This spring pushes a cleaning robot's front bumper back out after each knock. One robot has one, so 50,000 a year.

Origin: the middle of a flat seat on the robot's nose, 16 wide and 5 high, y pointing forward. A 2.2 mm screw goes into its middle, and a 2.0 mm peg stands 5 mm to one side, 1.5 proud. The bumper's inner wall is an arc of radius 157.2 about an axis 149.7 behind the seat. At a knock it moves 4 mm straight back. The body's wall behind the spring is an arc of radius 147.6 about the same axis.

The spring should touch the bumper on both sides of the middle, about 40 mm out, and push back with 1 to 2 N in all at full travel. It must not take a set over years of daily knocks on damp floors.

One strip with two wings does the work of two separate springs and needs one screw. I use hard 301 stainless, 0.3 x 5 mm, which stands damp. It is pierced, sheared from strip of its own width and formed.

The middle lies flat on the seat. Each wing leaves it at 3 degrees and runs straight for 32 mm, so its crest just meets the bumper's wall 42 mm out. There it turns back by 35 degrees, so a smooth bend slides on the plastic instead of an edge.

From the seat's edge to the crest is 34 mm. Only the screw's head, 4.2 across, holds the strip down, so the strip lifts a little over the 5.9 mm between the head and the seat's edge, and is softer than if it were clamped at that edge. A wing's rate is 190,000 x 0.01125 / (34² x (34 / 3 + 5.9 / 4)) = 0.144 N/mm, so both give 1.15 N at 4 mm. The stress at the seat's edge is about 260 MPa, low for this steel. There is no preload, so the last millimetre of return needs a test. A peg hole on each side of the screw lets the strip go in either way.

The model, in OpenSCAD:

```openscad
// Leaf spring. Its back lies on z = 0, and its wings run along x. Here z points forward, as y does in the brief, and y runs across the strip's width.

$fn = 96;
eps = 0.01;

PLAY = 0.2;                 // clearance of the holes for the peg
SMALL_CLEAR = 2.5;
RADIUS = 160;
RIM_EDGE = 68.5;
PEG = 2;
BUMPER_FOOT = 13.5;
BUMPER_WALL = 2.6;
BUMPER_LEAN = 0.6;
LEAF = [0.3, 5];            // thickness and width of the return spring
LEAF_Y = 149.7;
LEAF_Z = 28;
LEAF_PEG = 5;
LEAF_ROOT = 9;
LEAF_SET = 3;
LEAF_TIP = 3;
LEAF_TURN = 35;
LEAF_BEND = 2;

t = LEAF[0];
span = 2 * LEAF_BEND + t;

function bumper_inside(z) =
    RADIUS - BUMPER_WALL - BUMPER_LEAN * (z - BUMPER_FOOT) / (RIM_EDGE - 0.3 - BUMPER_FOOT);

// The straight length of each wing, which brings its crest onto the bumper's wall.
function leaf_wing() =
    let (
        a = LEAF_SET,
        x = LEAF_ROOT + span * sin(a),
        y = LEAF_Y + t + LEAF_BEND - span * cos(a),
        along = x * cos(a) + y * sin(a)
    )
    -along + sqrt(pow(along, 2) - pow(x, 2) - pow(y, 2)
        + pow(bumper_inside(LEAF_Z + LEAF[1] / 2) - LEAF_BEND - t, 2));

function polar(r, a) = r * [cos(a), sin(a)];

function arc(centre, r, from, to, steps = 24) =
    [for (i = [0:steps]) centre + polar(r, from + (to - from) * i / steps)];

// One half of the strip, seen from its edge: flat, root, wing, crest and tip.
module half() {
    root = [LEAF_ROOT, t + LEAF_BEND];                  // centres of the two bends
    crest = root + polar(span, LEAF_SET - 90) + polar(leaf_wing(), LEAF_SET);
    fall = LEAF_SET - LEAF_TURN;
    tip = crest + polar(LEAF_TIP, fall);

    polygon(concat(
        [[-eps, 0]],
        arc(root, LEAF_BEND + t, -90, LEAF_SET - 90),
        arc(crest, LEAF_BEND, LEAF_SET + 90, fall + 90),
        [tip + polar(LEAF_BEND, fall + 90), tip + polar(LEAF_BEND + t, fall + 90)],
        arc(crest, LEAF_BEND + t, fall + 90, LEAF_SET + 90),
        arc(root, LEAF_BEND, LEAF_SET - 90, -90),
        [[-eps, t]]
    ));
}

module hole(d, x = 0) {
    translate([x, 0, -eps])
        cylinder(d = d, h = t + 2 * eps);
}

difference() {
    rotate([90, 0, 0])
        linear_extrude(height = LEAF[1], center = true) {
            half();
            mirror([1, 0]) half();
        }
    hole(SMALL_CLEAR);
    for (x = [-LEAF_PEG, LEAF_PEG])
        hole(PEG + PLAY, x);
}
```
